This boom joins the shoulder and elbow of a space robot arm, and its wiring passes through it. One is needed a year.

- Datum: the shoulder end face. The elbow face lies 240 mm from it.
- At each end sits a round bracket foot, 120 mm across, with a 72 mm pilot bore 5 mm deep. Its six M6 screws, on a 104 mm circle from 0°, reach 10 mm into the boom.
- A 6 mm dowel stands on that circle at 90° at the shoulder and at 270° at the elbow.
- Looms enter at 60 and 180 mm on the 90° side, and at 180 mm on the 270° side. A plug of 18 mm must pass beside a loom of 16 mm.
- Each entry is closed by a clamp 52 mm long, 48 mm wide and 6.35 mm thick, with M4 screws 15 mm either way along the boom and 17 mm across.
- A blanket lies at least 48 mm from the axis above the clamps, 50 mm at their corners.
- Load: 117 N m of bending. Vacuum.

Two round feet on one axis call for a turned piece, and one boom a year does not repay a composite tube's tooling. It is cut from thick 6061-T6 tube, with 120 mm flanges 10 mm thick that give the M6 screws their full thread. Spigots 4 mm high centre the feet.

The load does not set the wall. Through the two opposite openings 117 N m gives only about 4 MPa. The clamps set it. The tube is 88 mm outside and 63.5 inside, and each clamp lies on a flat milled 7 mm deep. That keeps the clamp's face 43.4 mm from the axis and its corners 49.6 mm, just inside the blanket, and still leaves about 10 mm of metal for the M4 threads.

Each opening is a slot of 44 x 24 mm: loom and plug need 34 mm side by side. Its length runs along the boom, where it cuts least from the section.

CAD program (CadQuery, mm):

```python
"""Upper boom."""

import math
import cadquery as cq

UPPER_ARM = 440  # J2 to J3
SLIP = 0.04  # a spigot is this much under its bore
PRESS = 0.02  # a pin's hole or a key's seat is this much under it
LEAD_IN = 0.5
SPIGOT_H = 4  # how far a spigot stands out of its end face
DOWEL_D = 6
SPIGOT_D = 72
FOOT_X = 100  # axis to the face of the bracket's foot
FOOT_W = 120

BOOM_PCD = 104
BOOM_L = UPPER_ARM - 2 * FOOT_X
BOOM_D, BOOM_BORE, BOOM_FLANGE_T = 88, 63.5, 10
BOOM_WAYS = [(90, 60), (90, 180), (270, 180)]  # the cables' ways into the boom: angle and height
WAY_SLOT = (44, 24)
LOOM_CLAMP_SCREWS = (30, 34)  # spacing along and across the boom
WAY_SEAT_L, WAY_SEAT_DEPTH = 54, 7

bore_r, spigot_r, flange_r = BOOM_BORE / 2, (SPIGOT_D - SLIP) / 2, FOOT_W / 2
BOOM_OUTLINE = [
    (bore_r, -SPIGOT_H),
    (spigot_r - LEAD_IN, -SPIGOT_H),
    (spigot_r, -SPIGOT_H + LEAD_IN),
    (spigot_r, 0),
    (flange_r - LEAD_IN, 0),
    (flange_r, LEAD_IN),
    (flange_r, BOOM_FLANGE_T),
    (BOOM_D / 2, BOOM_FLANGE_T),
    (BOOM_D / 2, BOOM_L - BOOM_FLANGE_T),
    (flange_r, BOOM_L - BOOM_FLANGE_T),
    (flange_r, BOOM_L - LEAD_IN),
    (flange_r - LEAD_IN, BOOM_L),
    (spigot_r, BOOM_L),
    (spigot_r, BOOM_L + SPIGOT_H - LEAD_IN),
    (spigot_r - LEAD_IN, BOOM_L + SPIGOT_H),
    (bore_r, BOOM_L + SPIGOT_H),
]


def radial(angle, radius, z):
    """A plane on a cylinder, whose z looks outward and whose x runs down the axis."""
    x, y = math.cos(math.radians(angle)), math.sin(math.radians(angle))
    return cq.Plane(origin=(radius * x, radius * y, z), xDir=(0, 0, -1), normal=(x, y, 0))


boom = cq.Workplane("XZ").polyline(BOOM_OUTLINE).close().revolve(360, (0, 0), (0, 1))

# M6 threads and a dowel in each flange
for z, dowel_y in ((0, BOOM_PCD / 2), (BOOM_L - BOOM_FLANGE_T, -BOOM_PCD / 2)):
    flange = cq.Workplane("XY", origin=(0, 0, z))
    boom = boom.cut(flange.polarArray(BOOM_PCD / 2, 0, 360, 6).circle(6 / 2).extrude(BOOM_FLANGE_T))
    boom = boom.cut(flange.center(0, dowel_y).circle((DOWEL_D - PRESS) / 2).extrude(BOOM_FLANGE_T))

# flat seats with the cables' slots and the M4 threads of the loom clamps
for angle, z in BOOM_WAYS:
    seat = radial(angle, BOOM_D / 2 - WAY_SEAT_DEPTH, z)
    boom = (
        boom.cut(cq.Workplane(seat).rect(WAY_SEAT_L, BOOM_D).extrude(WAY_SEAT_DEPTH + 1))
        .cut(cq.Workplane(seat).slot2D(*WAY_SLOT).extrude(-BOOM_BORE / 4))
        .cut(cq.Workplane(seat).rarray(*LOOM_CLAMP_SCREWS, 2, 2).circle(4 / 2).extrude(-BOOM_BORE / 4))
    )

result = boom
```
